On each footplate of a gait trainer the child's heel needs a stop behind and beside it. The part fits between two upright side plates, 96 mm apart inside. Measured forward from the footplate's rear edge and up from its rubber tread, each side plate has M5 clearance holes at 46 and 25 mm, and at 32 and 33 mm; the plates' tops are 44 mm up at the rear and fall to 41 mm at their front corners, which lie 57 mm forward and are rounded to 14 mm. If a leg stiffens, the drive can push the heel with about 600 N before it stops. Shoes scuff it and it is wiped daily. The yearly need is 600.

A single strip bent to a U gives a back and two sides without a joint. It is laser-cut from 3.04 mm 5052-H32 sheet, which bends without cracking, and rolled at its two corners to a 26 mm mid-line radius, so that a shoe meets no sharp corner at the back. The cut edges are drawn square, and are broken by 0.3 mm.

The U is 96 mm wide outside and lies flat against both side plates. Two 6.4 mm holes a side take clinch nuts, so the screws come in from outside. The strip is 43 mm high and starts 1 mm above the tread, so that its top is level with the plates' tops at the rear. Its upper front corners lie beside the child's ankle. Square ones would stand about 4 mm out past the plates' rounded ones, so both are rounded to 10 mm. Behind them the strip's top edge still stands up to about 2 mm above the plates' tops, which fall toward the front. Its back stands just behind the footplate's edge, which leaves the whole plate for the foot.

The heel pushes on the back's flat, 41 mm long, between sides 93 mm apart at mid-wall. Taken as a beam free at its ends, the back bears 600 × (93/4 − 41/8) = 10.9 N m. On 43 × 3.04 mm that is 164 MPa, about 85% of the sheet's typical yield of 193 MPa, but just over the 160 MPa that is guaranteed. With the weakest sheet the back's surface would thus begin to yield. It holds all the same: before it folds, the section bears 43 × 3.04²/4 × 160 = 15.9 N m, and the screwed sides, which take a share of the bending, are left out of both sums.

The model, in CadQuery:

```python
"""Heel cup. x across from the middle, y to the rear, z up.
The footplate's rear edge lies at y = 460, and the top of its tread at z = 119."""

import cadquery as cq

T3 = 3.04
CLINCH = {4: (5.4, 7.9, 2), 5: (6.4, 8.7, 2), 6: (8.7, 11, 4)}  # self-clinching nuts: hole, body, height
CLINCH_HOLE = {d: size[0] for d, size in CLINCH.items()}
RISER_W = 96
SOLE_Z = 116
HEEL_Y = 463
TREAD_T = 3
HEEL_SCREWS, HEEL_FROM, HEEL_TOP, HEEL_R = [(414, 144), (428, 152)], 404, 163, 26


def block(width, rear, r):
    """From the front of the cup to the rear, with its rear corners rounded."""
    bottom = SOLE_Z + TREAD_T + 1
    return (
        cq.Workplane("XY", origin=(0, HEEL_FROM, bottom))
        .box(width, rear - HEEL_FROM, HEEL_TOP - bottom, centered=(True, False, False))
        .edges("|Z and >Y")
        .fillet(r)
    )


def cross_holes(places, d):
    """Through along x, at (y, z)."""
    return cq.Workplane("YZ").pushPoints(places).circle(d / 2).extrude(RISER_W, both=True)


cup = (
    block(RISER_W, HEEL_Y + T3 / 2, HEEL_R + T3 / 2)
    .cut(block(RISER_W - 2 * T3, HEEL_Y - T3 / 2, HEEL_R - T3 / 2))
    .edges("|X and <Y and >Z")
    .fillet(10)  # the upper front corners, beside the child's ankle
    .cut(cross_holes(HEEL_SCREWS, CLINCH_HOLE[5]))
)

result = cup
```
